In a robot joint's brake, a steel disc 65 mm across is clamped with up to 310 N between two of these friction pieces, and at that force must slip at 4 to 6 N m so that a shock doesn't reach the gear. Each piece lies about the brake's axis in a recess of 65.4 mm diameter, whose wall has three round notches of 8 mm diameter, centred 31 mm from the axis and 120 degrees apart; a hub of 54 mm diameter slides up and down through the middle. The piece itself must not turn, may be 1 mm thick at most, runs dry inside a closed housing, and is needed 6,000 times a year.

Steady friction against steel in under a millimetre points to cotton phenolic sheet, 0.8 mm thick. It is flat, so a laser cuts it complete.

The ring is 65 mm outside, like the disc, with a bore of 55 mm that clears the sliding hub by 0.5 mm all round. Its mean radius is 30 mm. With a friction of 0.25 the pair slips at 2 × 0.25 × 310 × 0.030 = 4.7 N m, inside the range asked. But dry friction can stray from 0.15 to 0.35, and the slip with it from 2.8 to 6.5 N m, which is outside the range at both ends. Only a friction of 0.22 to 0.32 keeps to 4 to 6 N m, so a pair cut from each lot of sheet must be slipped on a disc at 310 N before the lot is used. The pressure is 310 N on about 940 mm², or 0.33 MPa.

Three round tabs of 3.8 mm radius enter the notches with 0.2 mm of play and keep the ring from turning. At a slip of 6.5 N m each takes about 33 N if they share the load. That is some 18 MPa on the edge of the sheet, so neither glue nor screws are needed.

The model, in build123d:

```python
"""Arm brake lining."""

import math
from dataclasses import dataclass
from functools import cache
from build123d import *

LINING_T = 0.8
LINING_TABS, LINING_TAB_D, LINING_PLAY = 3, 8, 0.2  # round notches in the housing keep the linings from turning
CATCH_W = 7
TOOTH_W = 10
LEVER_T = 1.5
LEVER_PLAY = 0.3
SOLENOID_AXIS = 5.5


@dataclass(eq=False)
class Brake:
    """Brake and encoder parts, which grow with the neck of the motor shaft."""
    name: str
    neck: float
    neck_bore: float
    tube: float
    tube_bore: float
    clip_groove: float  # DIN 471
    clip_t: float
    tube_press: float  # interference of the centre tube in the flange
    flat_count: int  # on the neck, for the ratchet
    slot_w: float  # of the slots that lighten the sliding plate
    lugs: tuple  # count, first angle
    tracks: tuple  # of the motor's ring, as its reader asks: pole pairs, pole width, radii of the nonius and the master track
    sensor_r: float  # the output's angle sensor lies outside its ring magnet, where the radial field is strong and even

    def __post_init__(b):
        r = b.neck / 2
        b.flats = b.neck - 2
        b.hole_r, b.guide_r, b.catch_r = r + 1, r + 5.25, (r + 4, r + 8.5)
        b.catch_angle, b.tooth_angle = (math.degrees(2 * width / sum(b.catch_r)) for width in (CATCH_W, TOOTH_W))
        b.root_r, b.tip_r, b.relief_r, b.hub_r = r + 3.5, r + 8, r + 8.5, r + 9.5
        b.ring_bore_r, b.plate_r, b.disc_r, b.ring_r, b.lug_r = r + 10, r + 14, r + 15, r + 17, r + 21
        b.arm_y, b.pivot_x, b.solenoid_y = r + 10, -(r + 12), r + 17.5
        b.ear_y = b.arm_y + LEVER_T + LEVER_PLAY
        b.upright_y = b.solenoid_y + SOLENOID_AXIS
        b.tab_y = b.solenoid_y + 3
        b.output_ring_r, b.motor_ring_r = r - 1, (b.tracks[2] - 1.7, b.tracks[3] + 1.9)


ARM = Brake("Arm", neck=35, neck_bore=28, tube=25, tube_bore=21, clip_groove=33, clip_t=1.5, tube_press=0.07, flat_count=6, slot_w=16,
            lugs=(6, 0), tracks=(64, 1.28, 22.5, 26.1), sensor_r=18)


def ring_of(count, radius, first=None):
    """Points on a bolt circle; unless told otherwise they straddle the x axis."""
    first = 180 / count if first is None else first
    return [polar(radius, first + k * 360 / count) for k in range(count)]


def lining_tabs(b):
    return ring_of(LINING_TABS, b.disc_r - 1.5, b.lugs[1] + 180 / b.lugs[0])


@cache
def make_brake_lining(b):
    with BuildPart() as lining:
        with BuildSketch():
            Circle(b.disc_r)
            with Locations(lining_tabs(b)):
                Circle(LINING_TAB_D / 2 - LINING_PLAY)
            Circle(b.ring_bore_r, mode=Mode.SUBTRACT)
        extrude(amount=LINING_T)
    return lining.part


result = make_brake_lining(ARM)
```
